A hood must cover the transformer's bushings beside the high-voltage cabinet of an outdoor substation. Design its front and roof; separate cheeks close the sides, with outer faces at y ±350.

Datum: x outward from the cabinet's wall, y from the hood's middle, z from the transformer's cover.

- The wall is open for y ±348 up to z 518. M6 threads wait above, at y ±312, z 548. A ledge across the wall at z 643, 36 mm deep, throws the wall's rain clear of the hood's top edge.
- Three 10 kV terminals, 45 mm across, stand at x 90, y -200, -10 and 180. Their stems reach z 298. Keep 120 mm of air.
- Two inspection covers, 150 mm wide and 145 high, sit on the front at y ±250, z 106. Their M5 screws are 63 mm either side of centre.
- The transformer's height varies, so the hood must be settable by 9 mm up or down.

The transformer's cover extends to x 305. Rain must run off, and no 12.5 mm ball may enter. The hood bears only its own weight and weather. 400 a year, one each.

Air round the 10 kV terminals sets the size. The front's inner face is 238 mm from the wall, which leaves 238 - 90 - 22.5 = 125 mm to the terminals.

Front, roof and top flange are one 2 mm DC01 sheet with two 60° bends, so no seam crosses the front or the roof. The front rises to z 383. From there the roof climbs at 30° to the wall, sheds water and stays over 140 mm from the stems. The sheet is 700 mm wide and covers the cheeks' edges, to which it is welded.

The top flange, about 50 mm high, lies on the wall above its opening and runs on as a 30 mm ear at each side. Two upright slots, 7 × 25 mm, give M6 screws the 9 mm of setting each way. At the middle setting the lower edge is 9 mm above the transformer, too narrow for the ball.

Two openings of 100 × 100 mm serve inspection. Holes of 6.4 mm beside them take M5 clinch nuts. The screw seats stay free of powder coat, for earthing.

The model, in CadQuery:

```python
"""Hood.

The constants are in the substation's coordinates: the cabinet's wall is at x = 380, the hood's middle at y = 70 and the transformer's cover at z = 1002.
The solid's origin is on the wall, in the hood's middle and level with its lower edge, 9 above the cover; x points into the cabinet, so the hood lies at negative x.
"""

import math
import cadquery as cq

BOTH = (-1, 1)
THROUGH = 3000
CLINCH = {5: (6.4, 8.7, 2), 6: (8.7, 11, 4)}  # hole, body, height
SHEET = 2
HV_X = 380
HOOD_X, HOOD_Y, HOOD_W, HOOD_Z, HOOD_EAVE, HOOD_SLOPE = 140, 70, 700, 1011, 1385, 30
HOOD_FLANGE, HOOD_TOP, HOOD_EAR = 30, 1572, (1528, 1562)
HOOD_RIDGE = HOOD_EAVE + (HV_X - SHEET - HOOD_X) * math.tan(math.radians(HOOD_SLOPE))
HOOD_TOP_SCREWS = [(HOOD_Y + s * 312, 1550) for s in BOTH]
HOOD_SLOT_W, HOOD_LIFT = 7, 9
HATCH_AT = [(HOOD_Y + s * 250, 1108) for s in BOTH]
HATCH_SCREW, HATCH_OPENING = 63, 100
HATCH_SCREWS = [(y + s * HATCH_SCREW, z) for y, z in HATCH_AT for s in BOTH]
TRUNK_HALF = HOOD_W / 2 + HOOD_FLANGE


def hood_section():
    """The section of the bent sheet; inside radii are one thickness."""
    drop = SHEET * math.tan(math.radians((90 - HOOD_SLOPE) / 2))
    outer = [(HOOD_X, HOOD_Z), (HOOD_X, HOOD_EAVE), (HV_X - SHEET, HOOD_RIDGE), (HV_X - SHEET, HOOD_TOP)]
    inner = [(HOOD_X + SHEET, HOOD_Z), (HOOD_X + SHEET, HOOD_EAVE - drop), (HV_X, HOOD_RIDGE - drop), (HV_X, HOOD_TOP)]
    section = cq.Sketch().polygon([*inner, *outer[::-1], inner[0]])
    bends = [(outer[1], 2 * SHEET), (inner[1], SHEET), (outer[2], SHEET), (inner[2], 2 * SHEET)]
    for point, radius in bends:
        section.reset().vertices(cq.selectors.NearestToPointSelector((*point, 0))).fillet(radius)
    return section.reset()


def face(start=0):
    """Face plane on which the substation's own coordinates hold."""
    return cq.Workplane("YZ", origin=(start - HV_X, -HOOD_Y, -HOOD_Z))


hood = (
    cq.Workplane("XZ", origin=(-HV_X, HOOD_W / 2, -HOOD_Z))
    .placeSketch(hood_section())
    .extrude(HOOD_W)
)
ear = (
    face(HV_X - SHEET)
    .moveTo(HOOD_Y, sum(HOOD_EAR) / 2)
    .rect(2 * TRUNK_HALF, HOOD_EAR[1] - HOOD_EAR[0])
    .extrude(SHEET)
)
slots = (
    face()
    .pushPoints(HOOD_TOP_SCREWS)
    .slot2D(2 * HOOD_LIFT + HOOD_SLOT_W, HOOD_SLOT_W, 90)
    .extrude(THROUGH)
)
hatches = (
    face()
    .pushPoints(HATCH_AT)
    .rect(HATCH_OPENING, HATCH_OPENING)
    .extrude(THROUGH)
    .edges("|X")
    .fillet(5)
)
holes = face().pushPoints(HATCH_SCREWS).circle(CLINCH[5][0] / 2).extrude(THROUGH)

result = hood.union(ear).cut(slots).cut(hatches).cut(holes)
```
